Needed: the input screw of a 40:1 right-angle reducer, 5,000 a year. Distances are along its axis from the wheel's centre.
- Wheel: 40 teeth, module 1.5, 20 degree flanks, 60 pitch diameter, 40 mm between axes. A right-hand thread is wanted.
- Closed end: two bearings 15 x 35 x 11, from 27.5 to 49.5, then a lock nut M15 x 1, 5 thick.
- Motor end: bearing 20 x 32 x 7, from 39 to 46; lip seal 20 x 32 x 5, from 57 to 62.
- Motor shaft: 11 x 23 with a 4 mm key, its tip at 47 and the motor's face at 70. It drives this part directly.
- It goes in through a 32 mm bore.
- Loads: 1.25 Nm at 1,650 rpm, 1,000 N along the axis either way, 360 N pushing it off the wheel.
- We have no thread grinder.

For 40:1 on 40 teeth the thread has one start. The centres leave it a 20 mm pitch diameter, so the tip is 23 and the root 16.25. It is 24 mm long; the usual rule, 2 × 1.5 × √41, asks for 19. Bending at the root is near 30 MPa.

The thread can't be ground after hardening, so the steel is a nitriding grade, which needs no quench and stays true. The part is turned from bar, broached, nitrided, ground on its seats and polished on its flanks.

The motor end is a socket with a keyway 7.3 mm from the axis, which leaves 2.4 mm of steel between its corners and the seal track. Behind the shaft's tip, a wider room 3 mm long gives the broach's chips somewhere to go. The seal track is 19.9, so the bearing passes over it freely, and ends in a taper for the lip.

The model, in FreeCAD:

```python
"""Worm."""

import math
import FreeCAD as App
import Part
from FreeCAD import Vector

centres = 40
module = 1.5
teeth = 40
pressure_angle = 20
wheel_pitch_d = module * teeth
worm_pitch_d = 2 * centres - wheel_pitch_d
worm_tip_d = worm_pitch_d + 2 * module
lead = math.pi * module  # a lead angle of 4.3 degrees: it holds at rest, though not under vibration
dedendum = 1.25 * module
root_width = 1
tooth_depth = module + dedendum
end_bearing = (15, 35, 11)
input_bearing = (20, 32, 7)
end_shim = (28, 35, 0.5)
lock_nut = (15, 25, 5)  # DIN 981 KM2
ring_fit = 0.01
socket_play = 0.025
track_under, lip_lead = 0.1, (1.3, 2.3)  # seal tracks are h11, so that the bearings pass clear, with a DIN 3760 lead-in
barrel_half = 55
flange_height = 15
flange_spigot = 8
cover_spigot = 5
socket_d, socket_key, socket_key_top, socket_end = 11, 4, 12.8, 66
socket_floor, chip_room, socket_drill = barrel_half + flange_height - 23, (15.5, 3), 10.8
thread_half, ramp, neck_d, neck_end, end_collar_d, input_collar_d = 12, 4, 16, 22, 20, 23
thread_start = 3 / 8 * lead
nut_face = -barrel_half + cover_spigot + end_shim[2]
tail, end_shoulder = nut_face - lock_nut[2], nut_face + 2 * end_bearing[2]
input_step = barrel_half - flange_spigot
input_shoulder = input_step - 1 - input_bearing[2]  # the input bearing floats, 1 clear of the flange
nut_thread_end, nut_relief_d = nut_face - 0.5, 13.6  # M15x1
relief_width, relief_depth, edge = 1.5, 0.3, 0.5


def slope(length, angle):
    return length * math.tan(math.radians(angle))


def turned(points):
    """A body of revolution about the Z axis, from (radius, height) corners."""
    outline = Part.makePolygon([Vector(r, 0, z) for r, z in points + points[:1]])
    return Part.Face(outline).revolve(Vector(0, 0, 0), Vector(0, 0, 1), 360)


def keyway(width, reach, start, end):
    return Part.makeBox(reach, width, end - start, Vector(0, -width / 2, start))


def journal(d, shoulder, end):
    """Outline of a ground seat, from the relief at its shoulder to the chamfer at its end."""
    way, r = (1 if end > shoulder else -1), d / 2
    clear = shoulder + way * relief_width
    return [(r - relief_depth, shoulder), (r - relief_depth, clear), (r, clear), (r, end - way * 2 * edge), (r - edge, end)]


def sealed_journal(d, shoulder, step, end):
    """Outline of a bearing's seat that steps down to a seal's track and ends in the lead-in for its lip."""
    way, seat, track = (1 if end > shoulder else -1), (d + ring_fit) / 2, (d - track_under) / 2
    return [*journal(2 * seat, shoulder, end)[:3], (seat, step), (track, step), (track, end - way * lip_lead[1]), (track - lip_lead[0], end)]


worm_waist = [(end_collar_d / 2, end_shoulder), (end_collar_d / 2, -neck_end - ramp), (neck_d / 2, -neck_end),
              (neck_d / 2, -thread_half - ramp), (worm_tip_d / 2, -thread_half), (worm_tip_d / 2, thread_half),
              (neck_d / 2, thread_half + ramp), (neck_d / 2, neck_end), (input_collar_d / 2, neck_end + ramp),
              (input_collar_d / 2, input_shoulder)]

root, socket, room_floor = worm_pitch_d / 2 - dedendum, (socket_d + socket_play) / 2, socket_floor - chip_room[1]
nut, seat_start = lock_nut[0] / 2, nut_thread_end + relief_width
worm = turned([(0, tail), (nut - edge, tail), (nut, tail + edge), (nut, nut_thread_end), (nut_relief_d / 2, nut_thread_end), (nut_relief_d / 2, seat_start),
               *journal(end_bearing[0] + ring_fit, end_shoulder, seat_start)[::-1], *worm_waist,
               *sealed_journal(input_bearing[0], input_shoulder, input_step, socket_end),
               (socket + edge, socket_end), (socket, socket_end - edge), (socket, socket_floor),
               (chip_room[0] / 2, socket_floor), (chip_room[0] / 2, room_floor), (socket_drill / 2, room_floor),
               (0, room_floor - slope(socket_drill / 2, 20))])
worm = worm.cut(keyway(socket_key, socket_key_top - socket_d / 2, socket_floor, socket_end))

deep = tooth_depth + 0.2
flank = root_width / 2 + slope(deep, pressure_angle)
gap = Part.makePolygon([Vector(root, 0, -root_width / 2), Vector(root + deep, 0, -flank), Vector(root + deep, 0, flank),
                        Vector(root, 0, root_width / 2), Vector(root, 0, -root_width / 2)])
thread = Part.makeLongHelix(lead, 8 * lead, root, 0).makePipeShell([gap], True, True)
worm = worm.cut(thread.translated(Vector(0, 0, thread_start - 4 * lead)))

result = worm
Part.show(result)
```
